Short cross axle, three a year. The hardest-worked one is the wrist of a sunshade's arm.

Positions from its inner end:
- 0 to 7.8 mm: pushed into a joiner.
- 22.4 to 38.2 mm: pushed through two bricks that carry the shade.
- The shade's middle is 46.3 mm out. If something blocks it, the motor presses there with 2.5 N, square to the axle.

The other two are bolts through walls at 8 mm pitch and may fill up to five pitches, 40 mm.

All cross holes are 4.64 mm across with slots of 1.8 mm. They must grip without glue and let go by hand. Some walls have round 5.0 mm holes, through which the axle must slide freely. It hangs on an arm, so keep it light. Dry outdoor use.

Bending at the joiner's mouth decides the material: 2.5 N × (46.3 − 7.8) mm = 96 N mm. The cross section, 4.7 mm over ribs of 1.86 mm, has a modulus of about 6.9 mm³, so the stress is 14 MPa. Sintered PA12 carries some 48, and metal would only add weight to the arm.

It is printed lying down, so that the layers run along the axle and bending doesn't pull them apart.

The ribs are 0.06 mm thicker than the slots, and the diameter is 0.06 mm over the cross hole. That is the grip. In a 5.0 mm round hole the same axle has 0.3 mm of play and slides through.

At 39.8 mm it stays inside five pitches and reaches right through both bricks. The ends are rounded by 0.8 mm, to find the holes.

The part in CadQuery (millimetres):

```python
"""Axle 5, along z about its middle; its inner end lies at z = -19.9."""

import cadquery as cq

P = 8.0  # pitch of studs and holes
PLAY = 0.1  # off each side of an element
GRIP = 0.06  # studs, pins and ribs are this much larger than their seats; the printer's offset is set to it on a trial build
HOLE_D = 5.0
AXLE_D, AXLE_END_R, CROSS_W = HOLE_D - 0.3, 0.8, 1.8
RIB = CROSS_W + GRIP


def cross(span, rib, length):
    return (
        cq.Workplane("XY")
        .box(span, rib, length)
        .union(cq.Workplane("XY").box(rib, span, length))
    )


def axle(studs):
    length = studs * P - 2 * PLAY
    return (
        cq.Workplane("XY")
        .circle(AXLE_D / 2)
        .extrude(length / 2, both=True)
        .edges("%CIRCLE")
        .fillet(AXLE_END_R)
        .intersect(cross(2 * AXLE_D, RIB, 2 * length))
    )


result = axle(5)
```
